Four supports carry the lift-off steel shell of a mobile robot. Each stands on the deck and holds up a ledge inside the shell.

Datum: deck top, with y measured outward from the robot's centre line.

- The ledge's underside is 215 above the deck. Its two 6.6 holes are 22 apart at y = 326.
- The deck can be tapped at y = 290. Further out a bumper's lead and the shell's foot need the room.
- The shell is screwed down from above, when nobody can reach under the ledge.
- Vertical load: 50 N each.
- If someone leans on the shell it can shift 2 sideways before its foot meets a stop. The support must follow and spring back.
- At the rear pair, a wheel guard and a converter leave 46 between them along the robot.
- 800 a year, for dry halls.

The deck's screws and the ledge's lie 36 mm apart sideways, so the post is a Z: the foot turns inward and the top turns outward. It is 3 mm S235, laser-cut, bent twice and zinc plated.

It is 40 mm wide, to fit the 46 mm gap at the rear. Two 5.5 mm holes in the foot take M5 screws from above, with no flange over them. The top has two 6.4 mm holes for self-clinching M5 nuts, so the shell's screws need no hand below.

The 2 mm shift bends the upright into an S. Its stress is 3 × 210,000 × 3 × 2/215² = 82 MPa. The shell's weight, 36 mm out from the foot's screws, adds 50 × 36/60 = 30 MPa. That makes 112 MPa over the full width, and about 155 MPa at the foot's holes, where 29 mm is left. In 235 MPa steel the post springs back. A thicker sheet would see more stress for the same shift.

The part in OpenSCAD (millimetres):

```openscad
/*
Shell post.

z = 0 is the deck's top. y = 0 is the middle of the upright, 308 from the robot's centre line, and +y points inward.
SLOT_TOP, LEDGE_Z, DECK_Z and DECK_TOP are heights from the floor.
*/

$fn = 96;
eps = 0.01;

SIDES = [-1, 1];  // left, right
CLEAR_5 = 5.5;  // ISO 273 clearance hole
SLOT_TOP = 351;
LEDGE_Z = SLOT_TOP;
CLINCH_HOLE_5 = 6.4;
SHELL_POST_W = 40;
SHELL_POST_T = 3;
SHELL_POST_FLANGE = 28;
SHELL_POST_PITCH = 22;  // its screws: apart
SHELL_POST_REACH = 18;  // and from the upright
DECK_T = 8;
DECK_Z = 128;
DECK_TOP = DECK_Z + DECK_T;

t = SHELL_POST_T;
high = LEDGE_Z - DECK_TOP;

// Points on an arc about c, from angle a0 to a1.
function arc(c, r, a0, a1, n = $fn / 4) =
    [for (i = [0 : n]) let (a = a0 + (a1 - a0) * i / n) c + r * [cos(a), sin(a)]];

// The section of the sheet, t thick; the inside radius of each bend is t.
module section() {
    low_bend = [1.5 * t, 2 * t];
    high_bend = [-1.5 * t, high - 2 * t];
    polygon(concat(
        [[SHELL_POST_FLANGE, 0], [SHELL_POST_FLANGE, t]],
        arc(low_bend, t, 270, 180),
        arc(high_bend, 2 * t, 0, 90),
        [[-SHELL_POST_FLANGE, high], [-SHELL_POST_FLANGE, high - t]],
        arc(high_bend, t, 90, 0),
        arc(low_bend, 2 * t, 180, 270)
    ));
}

// A cylinder along z.
module rod(d, z0, z1) {
    translate([0, 0, z0]) cylinder(d = d, h = z1 - z0);
}

difference() {
    rotate([90, 0, 90])
        linear_extrude(SHELL_POST_W, center = true)
            section();
    for (k = SIDES) {
        translate([k * SHELL_POST_PITCH / 2, SHELL_POST_REACH, 0])
            rod(CLEAR_5, -eps, t + eps);
        translate([k * SHELL_POST_PITCH / 2, -SHELL_POST_REACH, 0])
            rod(CLINCH_HOLE_5, high - t - eps, high + eps);
    }
}
```
